Three hinges carry the heavy lid of a tube furnace, and each has a fork that is screwed from outside to a rear wall of only 1.5 mm steel; a backing piece inside the wall must take the screws and spread the load. Measured from the hinge pin, which lies 16 mm outside the wall, four M5 screws sit 16 mm to either side, 22 and 42 mm down, the fork's back is 80 mm wide and ends 52 mm down, and two 3 mm ribs, 30 mm to either side, take the load on from the backing piece. A 250 N push on the open lid loads its stops with 250 × 480 / 87 = 1.4 kN, or about 460 N a hinge, mostly downward; the wall is flat and free from 6 to 118 mm down and 55 mm to either side, its inside is out of reach once the furnace is built, and 180 pieces a year are needed.

Nobody can hold a nut inside the finished furnace, so the threads must stay in place. I weld a tapped plate behind the wall.

It is laser-cut S235, 5 mm thick. That gives an M5 screw 5 / 0.8 = 6 turns; the wall alone would give fewer than two. The load tips the fork about its lower edge, and each upper screw pulls with about 460 × 16 × 30 / (2 × (30² + 10²)) = 110 N.

The plate is 80 mm long, as wide as the fork. The ribs stand on it with 8.5 mm of plate beyond them for their welds, so the load passes from screws to ribs without bending the thin wall. Its height of 42 mm leaves 11 mm above and below the screw centres.

The shape is a plain rectangle with four tapped holes, and needs no folding.

The part in CadQuery (millimetres):

```python
"""Fork pad."""

import cadquery as cq

PAD = 5.0  # welded plates
SIDES = (-1, 1)
HINGE_W = 80
HINGE_SCREW_X = 16
FORK_SCREWS = [(s * HINGE_SCREW_X, z) for s in SIDES for z in (-22, -42)]
HINGE_PAD_L, HINGE_PAD_EDGE = HINGE_W, 11
screws = FORK_SCREWS

heights = [z for _, z in screws]
pad = (
    cq.Workplane("XY")
    .center(0, (min(heights) + max(heights)) / 2)
    .rect(HINGE_PAD_L, max(heights) - min(heights) + 2 * HINGE_PAD_EDGE)
    .extrude(-PAD)
)
holes = cq.Workplane("XY").pushPoints(screws).circle(5 / 2).extrude(-PAD)  # M5

result = pad.cut(holes)
```
